- Shell that makes a robot's fixed steel arm look like a forearm. One kind serves both arms: 100 a year.
- Datum: centre of the elbow; y ahead, z up, x to the side, in mm.
- Upright tube, 20 x 20, comes down at y 3.8 and ends at z -26.7. From its front a second 20 x 20 tube runs ahead at z -16.7 to y 165.8.
- The shell goes on from the front, over the finished tubes.
- The upper arm's shell, a ball of radius 43 at the elbow, is lowered in afterwards, leaning 9 degrees.
- Two elbow caps, 44 across and centred on the datum, are then screwed to the upright tube, one from each side. They reach x = 43.5.
- Wrist plate: rear face at y 165.8. An M4 screw comes through it at z -33.7, and a 3 mm cable with a small plug at z -46.7.
- Stay within x = 60 to each side.
- The tubes carry the tray. The shell bears its own weight, knocks and wiping.

Nothing but its own weight rests on this shell, so a 3 mm rotomoulded PA6 skin is enough. It comes out hollow and seamless, and the openings are routed.

The way it goes on decides the shape. It slides back over both tubes, so its rear is open above z = -27.5, which is 0.8 mm under the upright tube's end. Below that a cup remains and closes the elbow from underneath. Above the cup both sides are open too, to 24 mm ahead of the elbow, which clears the elbow caps by 2 mm. So no wall stands beside the upper arm's ball at its widest. An 89 mm opening from above, centred 3 mm ahead of the elbow, is 3 mm wider than the ball and lets it in.

The front is a flat wall at y = 164.8. Its 20.6 mm square hole rides on the forward tube. A blind rivet nut under it takes the M4 screw, and its 1 mm head fills the space to the wrist plate. A 13 mm hole passes the cable's plug.

The sections are the same to left and right, so one mould serves both arms.

CAD program (CadQuery, mm):

```python
"""Forearm."""

import math
import cadquery as cq

WALL = 3  # rotomoulded and formed shells
SHOULDER_Y = 6
SHOULDER_Z = 1160
ARM_PITCH = 9
ARM_LENGTH = 216
ELBOW_R = 43
ELBOW_Y = SHOULDER_Y - ARM_LENGTH * math.sin(math.radians(ARM_PITCH))
ELBOW_Z = SHOULDER_Z - ARM_LENGTH * math.cos(math.radians(ARM_PITCH))
WRIST_Y = 138
FOREARM = [(-47, -9, 9, -9, 9, 2), (-42, -23, 23, -23, 23, 2), (-32, -35.5, 35.5, -35.5, 35.5, 2), (-17, -44.5, 44.5, -45, 44.5, 2),
           (0, -47.5, 47.5, -49, 47.5, 2),
           (38, -46, 46, -52, 38, 2), (78, -43, 43, -58, 28, 2), (128, -38, 38, -61, 14, 2), (180, -31, 31, -62, 1, 2)]  # forward from the elbow
RIVET_HOLE, RIVET_HEAD = 6, 1  # blind rivet nut M4
TUBE_CORNER = 3
ARM_TUBE, WRIST_Z = 20, 930
WRIST_SCREW_Z, WRIST_CABLE_Z, WRIST_CABLE_HOLE = 913, 900, 10
FOREARM_END = WRIST_Y - RIVET_HEAD - ELBOW_Y


def sin(angle):
    return math.sin(math.radians(angle))


def cos(angle):
    return math.cos(math.radians(angle))


def running(steps):
    """Running totals of the steps, from 0."""
    totals = [0]
    for step in steps:
        totals.append(totals[-1] + step)
    return totals


def passed(totals, s):
    """How many of the totals lie at or before s."""
    return sum(total <= s for total in totals)


def even(rows, step):
    """Rows at even steps, on curves that pass through the given ones and never overshoot them."""
    steps = [math.hypot(b[0] - a[0], max(abs(v - u) for u, v in zip(a[1:5], b[1:5]))) for a, b in zip(rows, rows[1:])]
    rates = [[(v - u) / h for u, v in zip(a, b)] for a, b, h in zip(rows, rows[1:], steps)]
    slopes = [rates[0], *([2 * p * q / (p + q) if p * q > 0 else 0 for p, q in zip(a, b)] for a, b in zip(rates, rates[1:])), rates[-1]]
    ends, count, out = running(steps), round(sum(steps) / step), []
    for s in (ends[-1] * i / count for i in range(count + 1)):
        k = min(passed(ends, s), len(steps)) - 1
        t, h = (s - ends[k]) / steps[k], steps[k]
        out.append([(1 + 2 * t) * (1 - t) ** 2 * a + t * (1 - t) ** 2 * h * p + t * t * (3 - 2 * t) * b + t * t * (t - 1) * h * q
                    for a, b, p, q in zip(rows[k], rows[k + 1], slopes[k], slopes[k + 1])])
    return out


def ring(row, count):
    """Evenly spaced points round one section."""
    z, x0, x1, y0, y1, n = row
    fine = []
    for k in range(721):
        c, s = cos(90 + k / 2), sin(90 + k / 2)
        reach = (abs(c) ** n + abs(s) ** n) ** (-1 / n)
        fine.append(((x0 + x1) / 2 + (x1 - x0) / 2 * c * reach, (y0 + y1) / 2 + (y1 - y0) / 2 * s * reach))
    run = running(math.dist(a, b) for a, b in zip(fine, fine[1:]))
    spots = [(passed(run, s) - 1, s) for s in (run[-1] * (k + 0.5) / count for k in range(count))]
    return [cq.Vector(*(a + (b - a) * (s - run[i]) / (run[i + 1] - run[i]) for a, b in zip(fine[i], fine[i + 1])), z) for i, s in spots]


def body(rows, inset, step, count, at):
    """A smooth solid through rows along the z of `at`. With inset: the room inside a wall of that thickness."""
    rings = [ring(row, count) for row in even(rows, step)]
    last, sections = len(rings) - 1, []
    for i, points in enumerate(rings):
        below, above = rings[max(i - 1, 0)], rings[min(i + 1, last)]
        points = [p - (points[(j + 1) % count] - points[j - 1]).cross(above[j] - below[j]).normalized() * inset for j, p in enumerate(points)]
        if i in (0, last):
            level = sum(p.z for p in points) / count
            points = [cq.Vector(p.x, p.y, level) for p in points]
        edge = cq.Edge.makeSpline([at.toWorldCoords(p) for p in points], periodic=True, parameters=list(range(count + 1)))
        sections.append(cq.Wire.assembleEdges([edge]))
    return cq.Workplane(obj=cq.Solid.makeLoft(sections))


FORWARD = cq.Plane(origin=(0, 0, 0), xDir=(-1, 0, 0), normal=(0, 1, 0))  # sections across y, their depth upward


def forearm_body(inset=0):
    """The forearm up to the wrist, with a round edge at its end."""
    beyond = cq.Workplane(FORWARD).workplane(offset=FOREARM_END - inset).rect(200, 200).extrude(100)
    return body(FOREARM, inset, step=9, count=24, at=FORWARD).cut(beyond).faces(">Y").edges().fillet(5 - inset)


def make_forearm():
    """About the elbow: the bay for the upper arm, and the wrist's holes for tube and cable."""
    bay = (
        cq.Workplane("YZ")
        .workplane(offset=-70)
        .polyline([(24, 70), (24, -27.5), (-70, -27.5), (-70, 70)])
        .close()
        .extrude(140)
        .edges("|X")
        .fillet(24)
    )
    elbow = cq.Workplane("XY", origin=(0, 3, 5)).circle(ELBOW_R + 1.5).extrude(70)

    tube = (
        cq.Workplane(FORWARD)
        .workplane(offset=FOREARM_END - 5)
        .center(0, WRIST_Z - ELBOW_Z)
        .rect(ARM_TUBE + 0.6, ARM_TUBE + 0.6)
        .extrude(70)
        .edges("|Y")
        .fillet(TUBE_CORNER + 0.3)
    )
    cable = (
        cq.Workplane(FORWARD)
        .workplane(offset=FOREARM_END - 5)
        .center(0, WRIST_CABLE_Z - ELBOW_Z)
        .circle((WRIST_CABLE_HOLE + 3) / 2)
        .extrude(70)
    )
    screw = (
        cq.Workplane(FORWARD)
        .workplane(offset=FOREARM_END - 8)
        .center(0, WRIST_SCREW_Z - ELBOW_Z)
        .circle(RIVET_HOLE / 2)
        .extrude(11)
    )
    return forearm_body().cut(forearm_body(WALL)).cut(bay).cut(elbow).cut(tube).cut(cable).cut(screw)


result = make_forearm()
```
